This plate closes the top of a quadcopter's frame and carries its electronics. In plan, x = 0 is the centreline and y runs rearward. Four arm roots, 30 mm wide and 17 mm deep, lie between it and a tray below. Each takes four 2.9 mm screws on a 9 x 20 mm rectangle, long side across the arm, centred at (±46.1, -72.9) and (±42.3, 41.2); the arms run outward, 19.5° forward and 29° rearward. The lid's M3 screw is at (0, 106), and a door latch 17.6 mm wide hooks over the rear edge at y = 115.2. A taped autopilot covers 50 x 81.5 mm round (0, -29). Wires rise at x = ±48, y = -23 to 5, and at (5, 36); warm air must rise too. The shell allows half widths of 63 at y = -61, 53 at -9 and 45 at 70. Landing brings 4.9 N m per arm. We need 4,000 a year.

The plate is flat and all its shape lies in its outline and holes, so I rout and drill it from 1.6 mm FR4. That needs no mould, and changes cost only a new cutting path.

With the tray it forms a box round the arm roots. A landing moment of 4.9 N m over 18.8 mm between the plates' middles puts about 260 N into the deck. Across one arm's width, less two holes, that is 260 / (23.2 x 1.6) = 7 MPa, which is low for this laminate.

The sixteen arm holes are 3.4 mm, so 2.9 mm screws drop in despite moulding tolerances. At each waist a 28 mm long notch reaches in to x = 45 and lets the wires rise along the wall. A 22 x 9 mm slot passes the lead near the middle, and two 22 x 10 mm windows let the warm air through. The tail ends in a straight edge 24 mm wide, so the latch hooks over its full width.

The model, in CadQuery:

```python
"""Deck."""

import cadquery as cq

FRONT_MOTOR, FRONT_SWEEP = (244, -143), -19.5
REAR_MOTOR, REAR_SWEEP = (226, 143), 29
TAIL_SCREW = (0, 106)
POSTS = [(u, v) for u in (-205.5, -214.5) for v in (-10, 10)]
DECK_THICK = 1.6
DECK_NOSE = [(32, -87.5), (51, -90), (61.3, -62)]
DECK_WAIST = [(52.5, -9), (59.5, 35)]
DECK_FLANK = [(44, 70), (32, 111)]
DECK_TAIL = (12, 115.2)
DECK_NOTCH, DECK_SLOT = (45, -9, 28), (6, 32, 22, 9)  # wire ways: x, y, length; x, y, length, width
DECK_WINDOW = (24, 19, 22, 10)  # the speed controller's warm air rises through these to the vents: x, y, width, length
ARMS = [cq.Location((side * x, y, 0), (0, 0, sweep if side > 0 else 180 - sweep)) for (x, y), sweep in ((FRONT_MOTOR, FRONT_SWEEP), (REAR_MOTOR, REAR_SWEEP)) for side in (1, -1)]


def at(frame, x=0.0, y=0.0, z=0.0):
    """A point of a frame, in the aircraft's coordinates."""
    return (frame * cq.Location((x, y, z))).toTuple()[0]


def both(*points):
    """Points and their twins on the other side."""
    return [(side * x, *rest) for x, *rest in points for side in (1, -1)]


FRAME_POSTS = [at(arm, u, v)[:2] for arm in ARMS for u, v in POSTS]

notch_x, notch_y, notch_length = DECK_NOTCH
plan = (
    cq.Workplane("XY")
    .moveTo(0, DECK_NOSE[0][1])
    .lineTo(*DECK_NOSE[0])
    .lineTo(*DECK_NOSE[1])
    .lineTo(*DECK_NOSE[2])
    .threePointArc(*DECK_WAIST)
    .threePointArc(*DECK_FLANK)
    .lineTo(*DECK_TAIL)
    .lineTo(0, DECK_TAIL[1])
    .mirrorY()
    .extrude(DECK_THICK)
)
deck = (
    plan.edges("|Z")
    .filter(lambda e: abs(abs(e.Center().x) - DECK_NOSE[0][0]) < 0.01 and e.Center().y < 0)
    .fillet(10)
)

notches = (
    cq.Workplane("XY")
    .pushPoints(both((notch_x + 10, notch_y)))
    .box(20, notch_length, DECK_THICK, centered=(True, True, False))
    .edges("|Z")
    .fillet(4)
)
slot = cq.Workplane("XY").center(*DECK_SLOT[:2]).slot2D(*DECK_SLOT[2:], 90).extrude(DECK_THICK)
windows = (
    cq.Workplane("XY")
    .pushPoints(both(DECK_WINDOW[:2]))
    .box(*DECK_WINDOW[2:], DECK_THICK, centered=(True, True, False))
    .edges("|Z")
    .fillet(4)
)
screws = cq.Workplane("XY").pushPoints([*FRAME_POSTS, TAIL_SCREW]).circle(1.7).extrude(DECK_THICK)

result = deck.cut(notches).cut(slot).cut(windows).cut(screws)
```
